Design the fixed half of a cabinet door's hinge. One piece carries the lower pin and a second, turned upside down, holds the upper pin at the door's other end, 468 mm above.

Measured from the pin's axis and the door's end face:
- The frame's inner face is 10.5 mm in front of the axis.
- At the lower hinge the cabinet's floor is 19 mm below the door's end.
- At the lower hinge a 1 mm washer lies on the door's end; at the upper one that 1 mm stays free. Each pin, 5.95 mm across, is kept by a clip whose groove starts 3.3 mm from the door's end.
- 30 mm is free to either side.
- At the lower hinge a castor's M12 stud comes up through the floor, 19 mm behind the axis, and ends 1 mm below the door's end. Its lock nut, 18 mm across flats and 14.4 mm high, sits on the floor.

The door weighs 3.2 kg. A hand may rest on its free edge with 50 N, 466 mm from the axis. The lower piece takes all the weight. The cabinet is steel sheet and gets wiped with ethanol. Yearly need: 600.

Washer and clip groove leave 3.3 − 1 = 2.3 mm for whatever the pin passes through, so the sheet is 2 mm.

The shape is an L. Its horizontal leaf, 24 mm wide and 20.5 deep, carries the pin in a 6.2 mm hole. Its leg lies flat on the frame's inner face and, at the lower hinge, reaches the floor 19 mm below the door. That gives two places to weld. The leaf ends 10 mm behind the axis, 3 mm short of the castor's stud. The nut's corners reach 1.4 mm under the leaf, so it cannot be spun down from above: it is slid in below the leaf, where 19 − 3 = 16 mm is free, and held while the stud is screwed up into it from below.

The lower leaf carries 31 + 50 = 81 N, 8.5 mm from the leg: 690 N mm. Over a section 24 wide and 2 thick that is 43 MPa, low for DC01. The sideways pull of about 65 N runs along the leaf's own plane, where it is stiff. With the door open, though, it draws the lower leaf to the rear and bends the leg. Were the leg held at the floor alone, that would make 65 × 17 + 81 × 9.5 = 1875 N mm, or 117 MPa, still below the 140 MPa at which DC01 may begin to yield. The weld to the frame shortens the lever.

The L is the same to the left and right of the pin, so the same piece turned over serves the top. It is laser-cut, folded once, welded in and powder coated with the cabinet.

The model, in build123d:

```python
"""Hinge bracket."""

from math import hypot
from build123d import *

RIGHT = (1, 0, 0)
REAR = (0, 1, 0)
UP = (0, 0, 1)
THIN = 1
SHEET = 1.5
THICK = 2
BASE = 90
DOOR_Z = (111, 579)
HINGE_INSET = 12
HINGE_PIN = 6
CUT = Mode.SUBTRACT
WAYS = {"x": RIGHT, "y": REAR, "z": UP}


def across(axis, span):
    return {"x": Plane.YZ.offset(min(span)), "y": Plane.XZ.offset(-min(span)), "z": Plane.XY.offset(min(span))}[axis]


def pad(axis, span, corners, mode=Mode.ADD):
    """Extrudes an outline; a corner is (u, v) or (u, v, radius)."""
    turning = sum(a[0] * b[1] - b[0] * a[1] for a, b in zip(corners, corners[1:] + corners[:1]))
    with BuildSketch(across(axis, span)) as outline:
        Polygon(*[c[:2] for c in (corners if turning > 0 else corners[::-1])], align=None)
        for u, v, radius in (c for c in corners if len(c) == 3):
            fillet(outline.vertices().sort_by_distance((u, v, 0))[0], radius)
    extrude(outline.sketch, amount=max(span) - min(span), dir=WAYS[axis], mode=mode)


def rounds(axis, span, centres, d, mode=Mode.ADD):
    """Extrudes a circle at each centre."""
    with BuildSketch(across(axis, span)) as outline:
        with Locations(*centres):
            Circle(d / 2)
    extrude(outline.sketch, amount=max(span) - min(span), dir=WAYS[axis], mode=mode)


def fold(axis, span, line, t, radius=None):
    """Bent sheet. One face follows the line, the metal lies to its left, and bends have an inner radius of one thickness unless given."""
    radius = radius or t
    lefts = [((a[1] - b[1]) / hypot(b[0] - a[0], b[1] - a[1]), (b[0] - a[0]) / hypot(b[0] - a[0], b[1] - a[1])) for a, b in zip(line, line[1:])]
    face, back = [], []
    for (u, v), m, n in zip(line, lefts[:1] + lefts, lefts + lefts[-1:]):
        reach, turn = t / (1 + m[0] * n[0] + m[1] * n[1]), m[0] * n[1] - m[1] * n[0]
        radii = [(), ()] if m == n else [(radius + t,), (radius,)] if turn > 0 else [(radius,), (radius + t,)]
        face.append((u, v, *radii[0]))
        back.append((u + reach * (m[0] + n[0]), v + reach * (m[1] + n[1]), *radii[1]))
    pad(axis, span, face + back[::-1])


O = [(0, 0)]

face = SHEET - HINGE_INSET
with BuildPart() as bracket:
    fold("x", (-12, 12), [(10, -THIN), (face, -THIN), (face, BASE + THICK - DOOR_Z[0])], THICK)
    rounds("z", (-5, 0), O, HINGE_PIN + 0.2, CUT)

result = bracket.part
```
